Cooling air leaves an alternator through windows in a round cast housing, with a fan spinning just inside. Cover them so that nothing 12.5 mm thick can get in, and let the air out.

The housing's outside is a cylinder of 806 diameter, smooth from 115 to 217 mm behind the engine's face. Six windows, 60 degrees apart, lie between 124 and 210. Each is 300 wide, and two are centred on the horizontal. Fitters must reach the coupling bolts through them, with the machine already joined to the engine. M6 threads are ready at 164, four in all, each 4 degrees from the vertical, above and below on both sides.

Warm air, vibration, some damp. Covers for 150 machines a year.

A closed band couldn't be put on once engine and alternator are joined. I make two halves, each 179.5 degrees, that come on from the sides and leave a small gap at top and bottom. Each is held by two M6 screws near its ends.

The sheet is 1.5 mm DC01, slotted flat by laser, rolled to a radius of 403 and powder coated. It is 96 wide, from 116 to 212, so it overlaps the windows and stays on the smooth part.

Each window gets 29 slots of 82 × 8. Eight millimetres keeps out the 12.5 mm probe. At 1.5 degrees apart the webs between slots are 2.5 mm wide, and about 70% of the window stays open. Between the windows the sheet is left whole, which keeps the band stiff.

CAD program (CadQuery, mm):

```python
"""Outlet screen. One half, on the +y side."""

import math
import cadquery as cq

CLEARANCE = {4: 4.5, 5: 5.5, 6: 6.6, 6.3: 7, 8: 9, 10: 11, 12: 13.5, 16: 17.5, 20: 22}
BARREL_OD = 806
SCREEN_X, SCREEN_T, SCREEN_ARC, SCREEN_SCREW = (116, 212), 1.5, 179.5, 86
SCREEN_SLOT, SCREEN_SLOT_WINDOWS, SCREEN_SLOT_STEP, SCREEN_SLOT_COUNT = (82, 8), (-60, 0, 60), 1.5, 29


def polar(radius, degrees):
    return radius * math.cos(math.radians(degrees)), radius * math.sin(math.radians(degrees))


inner, middle = BARREL_OD / 2, sum(SCREEN_X) / 2
screen = (
    cq.Workplane("XY")
    .moveTo(middle, inner + SCREEN_T / 2)
    .rect(SCREEN_X[1] - SCREEN_X[0], SCREEN_T)
    .revolve(SCREEN_ARC, (0, 0, 0), (1, 0, 0))
    .rotate((0, 0, 0), (1, 0, 0), -SCREEN_ARC / 2)
)

for angle in (SCREEN_SCREW, -SCREEN_SCREW):
    seat = cq.Plane(
        origin=(middle, *polar(inner - 1, angle)),
        xDir=(1, 0, 0),
        normal=(0, *polar(1, angle)),
    )
    screen = screen.cut(cq.Workplane(seat).circle(CLEARANCE[6] / 2).extrude(5))

span = SCREEN_SLOT_STEP * (SCREEN_SLOT_COUNT - 1)
for window in SCREEN_SLOT_WINDOWS:
    slots = (
        cq.Workplane("YZ", origin=(middle, 0, 0))
        .polarArray(inner + 1.5, window - span / 2, span, SCREEN_SLOT_COUNT)
        .rect(5, SCREEN_SLOT[1])
        .extrude(SCREEN_SLOT[0] / 2, both=True)
    )
    screen = screen.cut(slots)

result = screen
```
